This ring is the fixed half of the steering bearing in a vehicle's drive wheel, and the steering pinion walks round it. Heights are measured down from the chassis face.

- Chassis: 210 mm locating hole, entered by 5 mm; twelve M10 screws from above on a 242 mm circle.
- Balls: forty of 12 mm on a 190 mm track, 21 mm down, carrying load both ways and tilting. The inner ring's land is 187 mm across.
- Pinion: 27 teeth, module 2.5, 20°, 168.75 mm from the axis, teeth from 8 to 38 mm down.
- Two lip seals, 203 mm over a foot that is held in a 2 mm groove; the feet lie 7.5 and 34.5 mm down.
- An M10 × 16 limit screw hangs at 116 mm radius, its head seated 37 mm down. Seen from above and counted anticlockwise from a chassis screw on x, it is at 225°, opposite the pinion, which stands at 45° in mid-steering.
- Loads: 9.8 kN upward, 3.1 kN sideways, 1.0 kN m tilting, 4.7 kN along the teeth.
- Dusty, wet floors. 600 a year.

The centre distance fixes the teeth: 2 × 168.75 / 2.5 − 27 = 108, so the tips are 275 mm across. The raceway needs a hard surface, and the teeth, which stay as hobbed, need a strong body. I take 42CrMo4, turned from a rolled ring and hobbed; the raceway is induction hardened and ground.

The teeth are 32 mm high and end at the underside, 37 mm down. Above them the ring steps in to 261 mm. The tooth roots are at 263.75 mm, so the hob runs out clear of the shoulder that meets the chassis.

The raceway is a gothic arch of 6.3 mm arcs, each offset by 0.19 mm in radius and in height. Every ball can touch at four points, and one row takes lift, side load and tilt. Beside it the bore leaves 3 mm to the inner ring all round, then opens to 199 mm for the seals. Their grooves are 2 mm wide and 2.5 mm deep.

The chassis threads are blind, 14 mm deep, with a countersunk mouth.

The model, in build123d:

```python
"""Outer ring. z = 0 is the balls' plane, 21 mm below the chassis face, and z points up."""

import math
from build123d import *

ROUND = "round"
PITCH = {2.5: 0.45, 3: 0.5, 4: 0.7, 5: 0.8, 6: 1, 8: 1.25, 10: 1.5}  # ISO metric coarse
PRESSURE_ANGLE = 20


def polar(radius, angle, centre=(0, 0)):
    return (centre[0] + radius * math.cos(math.radians(angle)), centre[1] + radius * math.sin(math.radians(angle)))


def circle_of(diameter, count, first=0):
    return [polar(diameter / 2, first + k * 360 / count) for k in range(count)]


STEER_MODULE = 2.5
RING_TEETH = 108
STEER_BACKLASH = 0.1
RING_OD, RING_HALF = STEER_MODULE * (RING_TEETH + 2), 16
RING_SHOULDER, CHASSIS_FACE = 261, 21
SPIGOT_D, SPIGOT_H, SPIGOT_BORE = 210, 5, 199
CHASSIS_HOLES, CHASSIS_THREAD, CHASSIS_MOUTH = circle_of(242, 12), 14, 0.75  # M10
TRACK_D = 190
RACE_GAP, RACE_R, RACE_OFFSET = 3, 6.3, 0.19  # gothic arch for four-point contact
SEAL_LEDGE = 12.5
SEAL_GROOVE_D, SEAL_GROOVE_W = SPIGOT_BORE + 5, 2  # each groove grips the foot of a seal, which is 2.3 thick when free
SEAL_FOOT_TO = SEAL_LEDGE + SEAL_GROOVE_W
OUTER_RING_SECTION = [
    (SPIGOT_BORE, -RING_HALF, 0.5), (RING_OD, -RING_HALF, 2), (RING_OD, RING_HALF, 2), (RING_SHOULDER, RING_HALF),
    (RING_SHOULDER, CHASSIS_FACE, 0.5), (SPIGOT_D, CHASSIS_FACE), (SPIGOT_D, CHASSIS_FACE + SPIGOT_H, 0.8),
    (SPIGOT_BORE, CHASSIS_FACE + SPIGOT_H, 0.5), (SPIGOT_BORE, SEAL_LEDGE), (TRACK_D + RACE_GAP, SEAL_LEDGE, 0.5),
    (TRACK_D + RACE_GAP, -SEAL_LEDGE, 0.5), (SPIGOT_BORE, -SEAL_LEDGE)]
DRIVE_ANGLE = 45
LIMIT_R = 116
LIMIT_ANGLE = DRIVE_ANGLE + 180
LIMIT_THREAD = 18


def outline(section):
    """A half section with its corners broken, as points (radius, z, centre of the arc that ends there or None)."""
    points = []
    for before, corner, after in zip(section[-1:] + section[:-1], section, section[1:] + section[:1]):
        here = Vector(corner[0] / 2, corner[1])
        if len(corner) == 2:
            points.append((here.X, here.Y, None))
            continue
        back, on = ((Vector(p[0] / 2, p[1]) - here).normalized() for p in (before, after))
        half = math.radians(back.get_angle(on)) / 2
        size = corner[2] / math.tan(half) if ROUND in corner else corner[2]
        centre = here + (back + on).normalized() * (corner[2] / math.sin(half))
        start, end = here + back * size, here + on * size
        points += [(start.X, start.Y, None), (end.X, end.Y, (centre.X, centre.Y) if ROUND in corner else None)]
    return points


def half_section(section):
    points = outline(section)
    with BuildSketch(Plane.XZ) as sketch:
        with BuildLine():
            for a, b in zip(points[-1:] + points[:-1], points):
                if b[2]:
                    centre = Vector(b[2])
                    way = (Vector(a[:2]) + Vector(b[:2]) - centre * 2).normalized()
                    ThreePointArc(a[:2], centre + way * (Vector(a[:2]) - centre).length, b[:2])
                else:
                    Line(a[:2], b[:2])
        make_face()
    return sketch.sketch


def turned(section):
    with BuildPart() as piece:
        revolve(half_section(section), Axis.Z)
    return piece.part


def tapped(d, depth, mouth=0):
    """The room of a blind thread, drilled three pitches deeper."""
    core, deep = core_of(d), depth + 3 * PITCH[d]
    top = [(d + 2 * mouth, 0), (d, -mouth)] if mouth else [(d, 0)]
    return turned([(0, 0), *top, (d, -depth), (core, -depth), (core, -deep), (0, -deep - 0.3 * core)])


def core_of(d):
    return {2.5: 2.05, 8: 6.8}.get(d, d - PITCH[d])


def groove(d, mouth, z0, z1):
    """The room of a square groove, from its floor's diameter to beyond its mouth."""
    return turned([(d, z0), (mouth, z0), (mouth, z1), (d, z1)])


def from_above(points, z):
    return [Location((x, y, z)) for x, y in points]


def from_below(points, z):
    return [Location((x, y, z), (180, 0, 0)) for x, y in points]


def flank(module, teeth, shift, thinning, low, high):
    """Points (radius, angle from the tooth's middle) of an involute flank."""
    alpha = math.radians(PRESSURE_ANGLE)
    pitch_r = module * teeth / 2
    base_r = pitch_r * math.cos(alpha)
    half = (module * (math.pi / 2 + 2 * shift * math.tan(alpha)) - thinning) / (2 * pitch_r) + math.tan(alpha) - alpha
    start = max(low, base_r)
    radii = [start + (high - start) * (k / 4) ** 1.5 for k in range(5)]
    return [(r, math.degrees(half - math.tan(math.acos(base_r / r)) + math.acos(base_r / r))) for r in radii]


def gear_outline(module, teeth, shift, thinning, root=None, tip=None):
    """Involute teeth, the first one on +x."""
    root = root or module * (teeth / 2 - 1.25 + shift)
    tip = tip or module * (teeth / 2 + 1 + shift) + 0.2
    side, step = flank(module, teeth, shift, thinning, root, tip), 360 / teeth
    with BuildSketch() as sketch:
        with BuildLine():
            for k in range(teeth):
                for way in (-1, 1):
                    points = [polar(r, k * step + way * a) for r, a in side]
                    Spline(*points) if teeth < 50 else ThreePointArc(points[0], points[3], points[4])
                    if side[0][0] > root + 0.01:
                        Line(polar(root, k * step + way * side[0][1]), points[0])
                ThreePointArc(*[polar(tip, k * step + way * side[-1][1]) for way in (-1, 0, 1)])
                ThreePointArc(polar(root, k * step + side[0][1]), polar(root, (k + 0.5) * step), polar(root, (k + 1) * step - side[0][1]))
        make_face()
    return sketch.sketch


def tooth_gaps(module, teeth, z0, z1, shift=0, backlash=0):
    """What the hob takes away between z0 and z1."""
    with BuildPart() as gaps:
        with BuildSketch(Plane.XY.offset(z0)):
            Circle(module * (teeth / 2 + 3))
            add(gear_outline(module, teeth, shift, backlash), mode=Mode.SUBTRACT)
        extrude(amount=z1 - z0)
    return gaps.part


def raceway():
    """The room of the balls: four arcs that meet as two gothic arches."""
    with BuildPart() as room:
        with BuildSketch(Plane.XZ):
            with Locations((TRACK_D / 2, 0)):
                Rectangle(4 * RACE_R, 4 * RACE_R)
            for dr in (-RACE_OFFSET, RACE_OFFSET):
                for dz in (-RACE_OFFSET, RACE_OFFSET):
                    with Locations((TRACK_D / 2 + dr, dz)):
                        Circle(RACE_R, mode=Mode.INTERSECT)
        revolve(axis=Axis.Z)
    return room.part


with BuildPart() as ring:
    revolve(half_section(OUTER_RING_SECTION), Axis.Z)
    add(raceway(), mode=Mode.SUBTRACT)
    for way in (1, -1):
        add(groove(SEAL_GROOVE_D, TRACK_D, way * SEAL_LEDGE, way * SEAL_FOOT_TO), mode=Mode.SUBTRACT)
    with Locations(*from_above(CHASSIS_HOLES, CHASSIS_FACE)):
        add(tapped(10, CHASSIS_THREAD, CHASSIS_MOUTH), mode=Mode.SUBTRACT)
    with Locations(*from_below([polar(LIMIT_R, LIMIT_ANGLE)], -RING_HALF)):
        add(tapped(10, LIMIT_THREAD), mode=Mode.SUBTRACT)
    add(tooth_gaps(STEER_MODULE, RING_TEETH, -RING_HALF, RING_HALF, backlash=STEER_BACKLASH), mode=Mode.SUBTRACT)

result = ring.part
```
